Heights are from the underside of the output gear.
- The shaft joins a gear to a small turntable and lets a laser beam, up to 2.4 mm wide, pass up its axis.
- Below: an acetal bearing of 5.2 bore, from -5.8 up to its thrust face at -1.4.
- Gear: 0 to 3. Turntable: 3 to 8.6. Both have bores of 6.1 with flats 4.9 apart, and go on from above.
- A DIN 6799 clip of size 5, 0.7 thick, keeps the turntable on.
- Torque 20 mN m at most, 30 rpm, either way, without end.
- Indoors, light grease; 30,000 a year.

Small, stepped and round, with two flats: that is a cold-heading shape, and 30,000 a year justifies the dies. C10C steel heads easily and is ample for 20 mN m. The clip's groove is turned, since a shank with flats won't keep rolling between dies. The 3 mm beam hole is drilled afterwards, and plating keeps rust off.

The lower journal is 5 mm, for 0.2 mm of running play. Above it a collar, 7.4 across and 1.2 thick, carries the gear and stands 0.2 mm clear of the thrust face.

From there up, the shank is 6 mm with flats 4.8 apart, so gear and turntable slide on from one end and turn together. The thinnest wall is at the flats: (4.8 - 3) / 2 = 0.9 mm.

The groove starts at 8.8, which is 0.2 mm above the turntable. Its floor is 5 mm across, more than the flats, so it cuts only the two rounded sides. The shaft is 16.3 mm long in all.

The part in CadQuery (millimetres):

```python
"""Output shaft. Hollow, for the beam. Its lower end is at z = 0, and the output gear's underside at z = 5.5."""

import cadquery as cq

WALL = 2.0
THIN_WALL = 1.6
HOUSING_Z = 73
LID_Z = 84
HOUSING_FLOOR, LID_TOP = HOUSING_Z + WALL, LID_Z + WALL
FACE = 3
LEVEL_GAP = 0.5
LOW_Z = HOUSING_FLOOR + 1.5
HIGH_Z = LOW_Z + FACE + LEVEL_GAP
END_FLOAT = 0.2
BEAM_WAY_D = 3
TABLE_Z = LID_TOP + 1
TABLE_TOP = TABLE_Z + THIN_WALL
SHAFT_Z, SHAFT_TOP, SHAFT_D, JOURNAL_D, SHAFT_FLATS = HOUSING_Z + 1.5, TABLE_TOP + 2.2, 6, 5, 4.8
SHAFT_COLLAR_D, SHAFT_COLLAR_T = 7.4, 1.2
GROOVE_D = 5
GROOVE_W = 0.75
GROOVE_Z = TABLE_TOP + END_FLOAT


def shaft_outline():
    """The output shaft as it is headed, from its journal up."""
    collar, top = HIGH_Z - SHAFT_Z, SHAFT_TOP - SHAFT_Z
    under, journal, rim, shank = collar - SHAFT_COLLAR_T, JOURNAL_D / 2, SHAFT_COLLAR_D / 2, SHAFT_D / 2
    return [(0, 0), (journal - 0.3, 0), (journal, 0.3), (journal, under - 0.2), (journal + 0.2, under), (rim - 0.2, under), (rim, under + 0.2), (rim, collar - 0.2),
            (rim - 0.2, collar), (shank, collar), (shank, top - 0.3), (shank - 0.3, top), (0, top)]


top, groove = SHAFT_TOP - SHAFT_Z, GROOVE_Z - SHAFT_Z
shaft = cq.Workplane("XZ").polyline(shaft_outline()).close().revolve(360, (0, 0), (0, 1))
flats = (
    cq.Workplane("XY", origin=(0, 0, HIGH_Z - SHAFT_Z))
    .rarray(SHAFT_FLATS + SHAFT_D, 1, 2, 1)
    .rect(SHAFT_D, SHAFT_D)
    .extrude(top)
)
# Groove for a DIN 6799 clip
clip_groove = cq.Workplane("XY", origin=(0, 0, groove)).circle(SHAFT_D).circle(GROOVE_D / 2).extrude(GROOVE_W)
beam_way = cq.Workplane("XY").circle(BEAM_WAY_D / 2).extrude(top)

result = shaft.cut(flats).cut(clip_groove).cut(beam_way)
```
